A wheel's gearmotor has to be fixed to the floor of a small combat robot and come out quickly for repair. The datum is the gearbox's face on its axis, with "outward" toward the wheel.

- Gearbox: 24 across, pilot 12, four M2 threads on an 18 mm circle.
- Floor: 18.5 below the axis. Two M3 countersunk screws come up through it, 8 and 19.5 inward of the face, straight below the axis.
- Two fences on the floor, 24.3 apart and 1.5 high, lie before and behind.
- The wheel's hub, 23 across, turns 5 outward of the face. Its 10.2 mm nose comes to 2 from the face.
- Loads: 60 N upward at the face when the robot lands, and 0.9 N m about the axis.
- Quantity: 6 a year.

Between gearbox and hub there are 5 mm. A 2 mm plate and the 2 mm heads of M2 screws leave 1 mm clear, which sets the thickness. Steel S355 is strong enough at that size: 60 N acting 9 mm from the first floor screw bends the foot to about 41 MPa beside its hole.

The blank is laser-cut and bent once, with an inner radius of 3 mm. The upright ends in a half round as wide as the gearbox, with a 12.2 mm hole for the pilot that the hub's nose also clears.

The foot runs 25 mm inward under the motor, so it takes no room at the wheel. At 24 mm wide it fits between the fences. Two 4.2 mm holes take clinch nuts, so the floor screws can be driven from below with nothing to hold inside.

CAD program (FreeCAD, mm):

```python
"""Motor bracket. Origin: the gearbox's face, on its axis. The foot runs in under the motor."""

import math
import FreeCAD as App
import Part
from FreeCAD import Vector

CLEAR = {2: 2.4, 2.5: 2.9, 3: 3.4, 4: 4.5}  # clearance holes
TUB_BOTTOM = 2
FLOOR_TOP = TUB_BOTTOM + 3.5
WHEEL_D = 48
AXLE_Z = WHEEL_D / 2
MOTOR_D = 24
MOTOR_PCD = 18
MOTOR_PILOT_D = 12
BRACKET_T, BRACKET_BEND_R, BRACKET_FOOT = 2, 3, 25
BRACKET_NUTS, CLINCH_HOLE_D = (8, 19.5), 4.2  # inward from the gearbox face


def polar(r, degrees, about=(0, 0)):
    return (about[0] + r * math.cos(math.radians(degrees)), about[1] + r * math.sin(math.radians(degrees)))


MOTOR_SCREWS = [polar(MOTOR_PCD / 2, 45 + 90 * k) for k in range(4)]

sole = FLOOR_TOP - AXLE_Z
side = -MOTOR_D / 2
bend = (sole + BRACKET_T + BRACKET_BEND_R, -BRACKET_BEND_R)  # both bend radii share this centre


def bend_arc(r, start, end):
    points = [Vector(side, *polar(r, a, bend)) for a in (start, (start + end) / 2, end)]
    return Part.Arc(*points).toShape()


outer = bend_arc(BRACKET_BEND_R + BRACKET_T, 90, 180)
inner = bend_arc(BRACKET_BEND_R, 180, 90)
top = Part.makePolygon([Vector(side, 0, 0), Vector(side, 0, BRACKET_T), Vector(side, bend[0], BRACKET_T)])
foot = Part.makePolygon([
    Vector(side, sole, bend[1]),
    Vector(side, sole, -BRACKET_FOOT),
    Vector(side, sole + BRACKET_T, -BRACKET_FOOT),
    Vector(side, sole + BRACKET_T, bend[1]),
])
bottom = Part.makeLine(Vector(side, bend[0], 0), Vector(side, 0, 0))
profile = Part.Wire(top.Edges + [outer] + foot.Edges + [inner, bottom])
bracket = Part.Face(profile).extrude(Vector(MOTOR_D, 0, 0))

# the half disc beyond the motor's axis
round_end = Part.makeCylinder(MOTOR_D / 2, BRACKET_T, Vector(0, 0, 0), Vector(0, 0, 1), 180)
bracket = bracket.fuse(round_end).removeSplitter()

holes = [Part.makeCylinder((MOTOR_PILOT_D + 0.2) / 2, BRACKET_T + 2, Vector(0, 0, -1))]
holes += [Part.makeCylinder(CLEAR[2] / 2, BRACKET_T + 2, Vector(x, y, -1)) for x, y in MOTOR_SCREWS]
holes += [Part.makeCylinder(CLINCH_HOLE_D / 2, BRACKET_T + 2, Vector(0, sole - 1, -d), Vector(0, 1, 0))
          for d in BRACKET_NUTS]
bracket = bracket.cut(holes)

result = bracket
Part.show(result)
```
